Design the cover for a robot's arm motor. It keeps dust and splashes off (IP54), takes knocks in transport, and must not feed a fire.

Take the motor's axis and the cover's rim plane as datum. The motor is 80 mm square and reaches 126 mm beyond the rim. Its plugs stand up to 57 mm above the axis, and their leads need room to bend.

The cover closes onto an oval iron rim, 137 mm wide and 173 mm tall, with a 2 mm foam gasket that wants to be squeezed to 1.4 mm. Six M3 threads in the iron lie at 64 mm to either side, 18 mm up and down, and at 82 mm straight up and down. They must be reached from the motor's far end. Three fit each robot, 900 a year in all, and one mould is allowed.

Nine hundred a year repays a mould, and one shape serves all three places. Flame-rated ABS takes the knocks at a 3 mm wall.

The cover is 143 mm long, which leaves 14 mm behind the motor. It starts at the rim's full oval, narrows to a waist and tapers on to a rounded end. Every outside face therefore draws straight off, and the mould parts at the rim without slides.

The screws lie inside the rim's outline, so six tapered flutes run down the outside to them and give a long key a straight way in. Each flute ends 7 mm above the rim, where the screw's head bears. Below it a 6 mm collar stands 1.4 mm proud of the rim. The collar meets the iron and takes the screw's force, so the foam is squeezed by the right amount as long as the collar holds. It is ABS, with 19 mm² of section round the 3.4 mm hole. At 0.1 N m an M3 screw presses on it with about 170 N, or 9 MPa, which it bears. At the 1 N m that is usual in steel it would take some 87 MPa, about twice its yield strength, and be crushed. A nylon patch keeps the screws from working loose, but its drag alone can use up 0.1 N m. So the drag is read on each screw as it runs in, and the screw is turned to 0.1 N m above it and no further.

The part in build123d (millimetres):

```python
"""Pod cover."""

import functools
import math
from collections import namedtuple
from build123d import *

DRAFT = math.tan(math.radians(1))
POD_R = 68.5
POD_RISE = 18
COVER_GASKET_T, FOAM_SQUEEZE, COVER_STOP_D = 2, 0.7, 6  # a collar round each screw stops the cover on the bracket
COVER_STOP_H = FOAM_SQUEEZE * COVER_GASKET_T
COVER_L, WAIST_AT, WAIST_R, WAIST_BLEND, END_R, END_EDGE, COVER_WALL = 143, 61, 57.5, 40, 51.5, 32, 3
COVER_SCREW_R, FLUTE_AT, FLUTE_R, FLUTE_ROOT, COVER_BOSS_D = 64, 7, 63, 4.5, 7
CLEAR = {3: 3.4, 4: 4.5, 5: 5.5, 6: 6.6}
STANDING = (Align.CENTER, Align.CENTER, Align.MIN)
Bore = namedtuple("Bore", "at along d depth tap thread reamed sink", defaults=(0, 0, False, 0))


def drill(bores):
    """Takes these holes out of the piece that is being built."""
    for width, length in (("d", "depth"), ("tap", "thread")):
        if pins := [Solid.make_cylinder(getattr(b, width) / 2, getattr(b, length), Plane(b.at, z_dir=b.along)) for b in bores if getattr(b, width)]:
            add(pins, mode=Mode.SUBTRACT)
    if sinks := [Solid.make_cone(b.sink / 2, 0.5, b.sink / 2 - 0.5, Plane(b.at, z_dir=b.along)) for b in bores if b.sink]:
        add(sinks, mode=Mode.SUBTRACT)


def corner(sketch, x, y):
    return sketch.vertices().sort_by_distance((x, y, 0))[0]


def ridges(body):
    """The sharp outside edges of a room, which are the inside corners of the piece round it."""
    faces = {}
    for face in body.faces():
        for edge in face.edges():
            faces.setdefault(edge, []).append(face)
    normals = {edge: [face.normal_at(edge @ 0.5) for face in pair] for edge, pair in faces.items() if len(pair) == 2 and edge.length > 3}
    return [edge for edge, (a, b) in normals.items() if a.dot(b) < 0.97 and not body.is_inside(edge @ 0.5 + (a - b).normalized() * 0.3)]


def stadium(half):
    """A half section in (radius, y), carried round the upright oval of a pod."""
    top, bottom = (Pos(0, 0, way * POD_RISE) * Solid.revolve(half.face(), 180, Axis((0, 0, 0), (0, -way, 0))) for way in (1, -1))
    sides = [Solid.extrude(Pos(0, 0, -POD_RISE) * face, (0, 0, 2 * POD_RISE)) for face in (half.face(), half.face().mirror(Plane.YZ))]
    return top.fuse(bottom, *sides).clean()


COVER_SCREWS = [(x * COVER_SCREW_R, z * POD_RISE) for x in (-1, 1) for z in (-1, 1)] + [(0, z * (POD_RISE + COVER_SCREW_R)) for z in (-1, 1)]


def cover_half(inset):
    """Half the cover's section, that far inside its skin."""
    with BuildSketch() as half:
        with BuildLine():
            Polyline((WAIST_R - inset, WAIST_AT), (END_R - inset, COVER_L - inset), (0, COVER_L - inset), (0, 0), (POD_R - inset, 0))
            TangentArc((POD_R - inset, 0), (WAIST_R - inset, WAIST_AT), tangent=(-2 * DRAFT, 1))
        make_face()
        fillet(corner(half, END_R, COVER_L), END_EDGE - inset)
        fillet(corner(half, WAIST_R, WAIST_AT), WAIST_BLEND + inset)
    return half.sketch


def flutes(grow):
    """The six round-bottomed vees that lead a key to the cover's screws, grown by a wall."""
    root, reach = FLUTE_ROOT + grow, 18
    lean = DRAFT * COVER_L
    with BuildSketch(Plane.XZ.offset(grow - FLUTE_AT)) as vee:
        tip = FLUTE_R - root * math.sqrt(2)
        Polygon((tip, 0), (tip + reach, -reach), (tip + reach, reach), align=None)
        fillet(vee.vertices().sort_by(Axis.X)[0], root)
    flute = Solid.extrude(vee.sketch.face(), (-lean, COVER_L, 0))
    spots = [(x * 180, z * POD_RISE) for x in (0, 1) for z in (-1, 1)] + [(-90, POD_RISE), (90, -POD_RISE)]
    return [Pos(0, 0, z) * Rot(0, turn, 0) * flute for turn, z in spots]


@functools.cache
def cover_skin():
    with BuildPart() as skin:
        add(stadium(cover_half(0)))
        for flute in flutes(0):
            add(flute, mode=Mode.SUBTRACT)
    return skin.part


@functools.cache
def cover_room():
    with BuildPart() as room:
        add(stadium(cover_half(COVER_WALL)))
        for flute in flutes(COVER_WALL):
            add(flute, mode=Mode.SUBTRACT)
        with Locations(*[Plane((x, 0, z), z_dir=(0, 1, 0)) for x, z in COVER_SCREWS]):
            Cone(COVER_BOSS_D / 2, COVER_BOSS_D / 2 + 2 * DRAFT * FLUTE_AT, FLUTE_AT - 1, align=STANDING, mode=Mode.SUBTRACT)
        fillet([edge for edge in ridges(room.part) if (edge @ 0.5).Y > 0.5], COVER_WALL / 3)
    return room.part


COVER_BORES = [Bore((x, -COVER_STOP_H, z), (0, 1, 0), CLEAR[3], COVER_STOP_H + FLUTE_AT) for x, z in COVER_SCREWS]


def cover_stops():
    return [Plane(b.at, z_dir=b.along) * Solid.make_cylinder(COVER_STOP_D / 2, COVER_STOP_H) for b in COVER_BORES]


with BuildPart() as cover:
    add(cover_skin())
    add(cover_room(), mode=Mode.SUBTRACT)
    add(cover_stops())
    drill(COVER_BORES)

result = cover.part
```
